- Drives one brush roller of a pool cleaner from its track, and carries the roller's outer bushing.
- Datum: the plane where the track's room starts, on the roller's axis; z points outward.
- Roller tube: PVC, 63 mm outside, its end at z -3, bored to 54.1 mm for 17 mm. The brush round it starts at z -16.5.
- Screws: two 3.5 x 13 mm tapping screws, opposite each other at z -9. The tube has a 2.8 mm pilot hole for each.
- Track: T10 profile, 28 mm wide; 20 teeth are needed for the speed.
- Guide flange: closes the track's room at z 28.5. It has a 24.2 mm hole and a 50.7 mm spigot that reaches 3 mm inward.
- Bushing: body 18.06 mm across at the flange, with 0.6° of draft, and 16 mm long, its flange seated at z 30.5.
- Torque: 3.2 N m rated and 5.3 N m peak, both ways, at 82.5 rpm.
- Chlorinated water.
- 6,000 a year.

Peak torque has to pass from belt teeth into a plain PVC tube. ABS can be solvent-cemented to PVC and moulds the tooth form directly.

The part grips the tube from both sides: a 70 mm collar outside, 16 mm long, and a 54 mm spigot in the bored end. Two radial screw holes pass through collar and spigot as a second path. If the cement let go, 5.3 N m at the tube's 31.5 mm radius would put 84 N on each screw. The collar stops 0.5 mm short of the brush.

The toothed rim is 28.5 mm wide, so the 28 mm track has 0.5 mm of play. It is hollow, with 2.55 to 3.15 mm of wall under the tooth gaps, and five ribs tie it to the hub. They stop 4 mm short of the outer face to let the guide flange's spigot in.

The mould parts at the shoulder, and the screw holes are drilled afterwards.

The model, in build123d:

```python
"""Toothed end."""

import math
from build123d import *

WALL = 3
SEAT_DRAFT = 0.6
SMALL_PILOT = 2.8
SMALL_HOLE = 3.8
TUBE_D = 63
TUBE_SEAT = 54.1
COLLAR_D = 70
COLLAR_LENGTH = 16
BUSH_D = 18
HUB_D = 24
ROLLER_END_X = 363.5
TRACK_X, TRACK_WIDTH, TRACK_PITCH = 333, 28, 10
TRACK_INSIDE = 0.9
TOOTH_HEIGHT = 2.5
ROLLER_TEETH = 20
TEETH_WIDTH = TRACK_WIDTH + 0.5
UP = (Align.CENTER, Align.CENTER, Align.MIN)
FLIP = (180, 0, 0)


def tan(degrees):
    return math.tan(math.radians(degrees))


def polar(radius, degrees):
    return radius * math.cos(math.radians(degrees)), radius * math.sin(math.radians(degrees))


def ring_of(radius, count, start=0):
    return [polar(radius, start + 360 * k / count) for k in range(count)]


def boss(d, length, angle=SEAT_DRAFT, rotation=(0, 0, 0), mode=Mode.ADD):
    """A drafted round boss, d across at its root."""
    Cone(d / 2, d / 2 - length * tan(angle), length, align=UP, rotation=rotation, mode=mode)


def cored_hole(d, depth, rotation=(0, 0, 0), angle=SEAT_DRAFT):
    """A drafted hole, d across at its mouth."""
    boss(d, depth, angle, rotation, Mode.SUBTRACT)


def drafted(sketch, height, angle=SEAT_DRAFT, mode=Mode.ADD):
    """Extrudes a level sketch up or down, narrowing by the angle as it goes."""
    way = (0, 0, math.copysign(1, height))
    with BuildPart() as prism:
        extrude(sketch, amount=abs(height), dir=way)
        sides = [face for face in prism.faces() if abs(face.normal_at().Z) < 0.5]
        draft(sides, Plane((0, 0, sketch.faces()[0].center().Z), z_dir=way), angle)
    add(prism.part, mode=mode)


def rib(a, b, width, z=0):
    with BuildSketch(Plane.XY.offset(z)) as sketch:
        with Locations(((a[0] + b[0]) / 2, (a[1] + b[1]) / 2)):
            Rectangle(math.dist(a, b), width, rotation=math.degrees(math.atan2(b[1] - a[1], b[0] - a[0])))
    return sketch.sketch


def pitch_radius(teeth):
    return teeth * TRACK_PITCH / (2 * math.pi)


def toothed_outline(teeth, z, gap_at=90):
    """The wide end of a drafted T10 pulley, whose middle has the true size."""
    radius = pitch_radius(teeth) - TRACK_INSIDE + TEETH_WIDTH / 2 * tan(SEAT_DRAFT)
    with BuildSketch(Plane.XY.offset(z)) as sketch:
        Circle(radius)
        with PolarLocations(radius, teeth, start_angle=gap_at):
            Polygon((-TOOTH_HEIGHT - 0.3, -1.9), (0.5, -3.3), (0.5, 3.3), (-TOOTH_HEIGHT - 0.3, 1.9), align=None, mode=Mode.SUBTRACT)
    return sketch.sketch


def collar_holes():
    return [Rot(0, 0, turn) * Pos(COLLAR_D / 2, 0, -COLLAR_LENGTH / 2 - 1) * Rot(0, 90, 0) for turn in (0, 180)]


def toothed_end_moulding():
    """Its shoulder, where the track starts, is z = 0."""
    length, bore = ROLLER_END_X - TRACK_X, 2 * (pitch_radius(ROLLER_TEETH) - TRACK_INSIDE - TOOTH_HEIGHT - WALL)
    with BuildPart() as end:
        boss(COLLAR_D, COLLAR_LENGTH, rotation=FLIP)
        with Locations((0, 0, -COLLAR_LENGTH)):
            cored_hole(TUBE_D + 0.6, COLLAR_LENGTH - WALL)
        with Locations((0, 0, -WALL)):  # a spigot inside the tube takes the screws
            boss(TUBE_SEAT - 0.1, COLLAR_LENGTH - WALL, rotation=FLIP)
        with Locations((0, 0, -COLLAR_LENGTH)):
            cored_hole(TUBE_SEAT - 2 * WALL, COLLAR_LENGTH - WALL)
        drafted(toothed_outline(ROLLER_TEETH, 0), TEETH_WIDTH)
        with Locations((0, 0, TEETH_WIDTH)):
            cored_hole(bore, TEETH_WIDTH, FLIP)
        boss(HUB_D + 0.6, length)
        for at in ring_of(bore / 2 + 1, 5):
            drafted(rib((0, 0), at, 2.2), TEETH_WIDTH - 4)
        with Locations((0, 0, length)):
            cored_hole(BUSH_D, length + WALL, FLIP)
    return end.part


with BuildPart() as end:
    add(toothed_end_moulding())
    with Locations(*collar_holes()):
        Cylinder(SMALL_HOLE / 2, 10, mode=Mode.SUBTRACT)
        Cylinder(SMALL_PILOT / 2, 26, mode=Mode.SUBTRACT)

result = end.part
```
